A 2.46 MHz coil at 337 V peak sits a few centimetres from a sensitive preamplifier. We need a screen over it, 1,000 a year.

The datum is the centre of the coil's board, 116 × 76 mm, and its component face. The coil lies along the board's length, 16 mm below the centre line. Its former is 64 mm long and rises 29 mm; the windings are 23.9 mm across, except a short one of 25.2 mm in the middle, with their axis 14 mm above the board. Keep the screen at least 7 mm from them, since metal close by costs inductance and adds loss.

Two earthed M3 standoffs, 40 mm tall, are there to carry it: one 36 mm left and 31 mm down, the other 36 mm right and 7 mm up. The box's wall is 57 mm above the board. Tracks run under the screen's edge and must not be touched. The air is at about 55 °C, and the screen carries only itself.

At 2.46 MHz the current in brass keeps to a skin of about 0.08 mm, so 0.5 mm sheet is six skins thick and screens well. The can is a five-sided box of C260 brass, laser cut, folded and tinned.

It measures 82 × 50 mm and is centred 12 mm below the board's centre line, midway between the standoffs. Two 3.4 mm holes in the roof, at opposite corners, take the screws that hold and earth it. The nearest long wall is then 8.5 mm from the main windings and 7.9 mm from the short one.

The standoffs put the roof's inside at 40 mm, 11 mm over the former. The sides are 40 mm high including the roof's 0.5 mm, so their edges end 0.5 mm above the board and touch no tracks.

The corners stay open, which lets all four sides fold from one blank without welding. The gaps are 1.4 mm wide and 39 mm long. The wavelength of 3e8 / 2.46e6 = 122 m doesn't show that they leak little, since the preamplifier stands deep in the coil's near field, which reaches out to about 122 / 2π = 19 m. But together they open only 4 × 1.4 × 39 = 218 mm², about a twentieth of the open underside's 82 × 50 = 4100 mm². What the can leaks in all is still to be measured: run the coil at 337 V under a first can and watch the preamplifier's zero before the year's batch is ordered.

The part in OpenSCAD (millimetres):

```openscad
// RF can, drawn upside down: the roof's outer face lies on z = 0 and the open side looks up.
// The origin is the roof's middle, 12 mm below the board's centre line and 40.5 mm above its
// component face; x points right along the board, y points down it.

$fn = 96;

M3_HOLE = 3.4;
CAN_T = 0.5;
CAN_LIFT = 0.5;
RF_CAN = [82, 50, 40];
RF_CAN_POSTS = [[-36, -19], [36, 19]];
eps = 0.01;

length = RF_CAN[0];
width = RF_CAN[1];
post = RF_CAN[2];
posts = [for (p = RF_CAN_POSTS) [p[0], -p[1]]];

// Rectangle standing on y = 0, with its two lower corners rounded.
module round_bottom(width, height, r) {
    hull() {
        for (side = [-1, 1])
            translate([side * (width / 2 - r), r])
                circle(r);
        translate([-width / 2, r])
            square([width, height - r]);
    }
}

// Section of a sheet bent to a U, with an inside radius of one thickness; its back lies on y = 0.
module channel(width, height, t) {
    difference() {
        round_bottom(width, height, 2 * t);
        translate([0, t])
            round_bottom(width - 2 * t, height, t);
    }
}

module bent_sheet(across, along) {
    linear_extrude(along - 6 * CAN_T, center = true)
        channel(across, post + CAN_T - CAN_LIFT, CAN_T);
}

difference() {
    union() {
        rotate([90, 0, 0])
            bent_sheet(length, width);
        rotate([90, 0, 90])
            bent_sheet(width, length);
    }
    for (p = posts)
        translate([p[0], p[1], -eps])
            cylinder(d = M3_HOLE, h = CAN_T + 2 * eps);
}
```
